- Turns a vacuum gate valve's shaft, driven by a rack on the air side at up to 80 °C.
- Heights count from the top of the upper shaft bearing; its 27 mm inner ring carries the gear.
- Shaft: 20 mm, with a 6 x 6 x 22 mm key from height 2 to 24. An M16 nut, 8 mm high, clamps the gear; thread from 30.
- Rack: module 2, 20°, on a 22 mm round rod at height 24. Axis 34 mm from the shaft, pitch line 26 mm. A 56.7 mm stroke gives 125°. A tooth must lie on the key's centre line.
- Keep clear of a circlip in a 42 mm bore (tops at 1.8 and 5), screw heads 26 mm out (up to 10), side walls 57 mm apart and a roof at 39.
- Stall: 3.52 kN at the teeth, 91.5 Nm.
- Life 200,000 cycles; 600 a year.

- **Teeth:** a 26 mm pitch radius at module 2 gives 26 teeth. They are 20 mm wide, because the round rod's teeth are 18.4 mm wide where the pinion's tips reach. Stalled, a tooth sees about 3,520/(18.4 × 2 × 0.35) = 273 MPa.
- **Material:** 42CrMo4, turned, broached, hobbed and nitrided. It needn't be stainless on the air side.
- **Nose and hub:** a 25 mm nose, 3 mm long, meets only the bearing's inner ring and lifts the 36 mm hub over the circlip. The hub carries the teeth 4 mm above the screw heads.
- **Sunk nut:** a 36 mm counterbore, 4 mm deep, leaves the nut 1 mm below the roof. On the gear's top face it would stand 3 mm too high.
- **Keyway:** it is broached right through, and so slits the thin nose. The hub keeps 5.2 mm over it. The key's flank bears about 91,500/(11.25 × 16 × 2.5) = 203 MPa at stall.

The model, in build123d:

```python
"""Pinion. Here z counts from 75 mm below the top of the upper shaft bearing, which is the brief's height 0."""

from math import acos, cos, pi, radians, sin, tan
from build123d import *

JOURNAL_D = 25
SHAFT_D = 20
NUT_Z = 105
SHAFT_TOP = 151
BEARING_W = 12
BEARING_Z = (38, 63)
MODULE, TEETH, BACKLASH, GEAR_W = 2, 26, 0.1, 20
PITCH_R = MODULE * TEETH / 2
PINION_Z = BEARING_Z[1] + BEARING_W
KEY = 6
KEYWAY_R = SHAFT_D / 2 + 2.8
RACK_Z = 99


def turned(*points):
    """A profile of (radius, z), revolved about z."""
    with BuildPart(mode=Mode.PRIVATE) as part:
        with BuildSketch(Plane.XZ):
            with BuildLine():
                Polyline(*points, close=True)
            make_face()
        revolve()
    return part.part


base, root, tip = PITCH_R * cos(radians(20)), PITCH_R - 1.25 * MODULE, PITCH_R + MODULE

def flank(r, side):
    involute = [tan(a) - a for a in (radians(20), acos(min(1, base / r)))]
    half = (pi * MODULE / 2 - BACKLASH) / (2 * PITCH_R) + involute[0] - involute[1]
    return r * cos(half), side * r * sin(half)

with BuildSketch(mode=Mode.PRIVATE) as tooth:
    with BuildLine():
        for side in (-1, 1):
            Spline([flank(base + (tip - base) * (k / 5) ** 2, side) for k in range(6)])
        RadiusArc(flank(tip, 1), flank(tip, -1), tip)
        Polyline(flank(base, 1), flank(root - 1, 1), flank(root - 1, -1), flank(base, -1))
    make_face()
with BuildPart() as pinion:
    with BuildSketch(Plane.XY.offset(RACK_Z)):
        Circle(root)
        with PolarLocations(0, TEETH):
            add(tooth.sketch)
    extrude(amount=GEAR_W / 2, both=True)
    nose = JOURNAL_D / 2  # bears on the inner ring; the keyway cuts right through it
    add(turned((0, PINION_Z), (nose, PINION_Z), (nose, PINION_Z + 3), (18, PINION_Z + 3), (18, RACK_Z), (0, RACK_Z)))
    with Locations((0, 0, RACK_Z + GEAR_W / 2)):
        CounterBoreHole(SHAFT_D / 2, 18, RACK_Z + GEAR_W / 2 - NUT_Z)
    Box(KEYWAY_R, KEY, SHAFT_TOP, align=(Align.MIN, Align.CENTER, Align.MIN), mode=Mode.SUBTRACT)

result = pinion.part
```
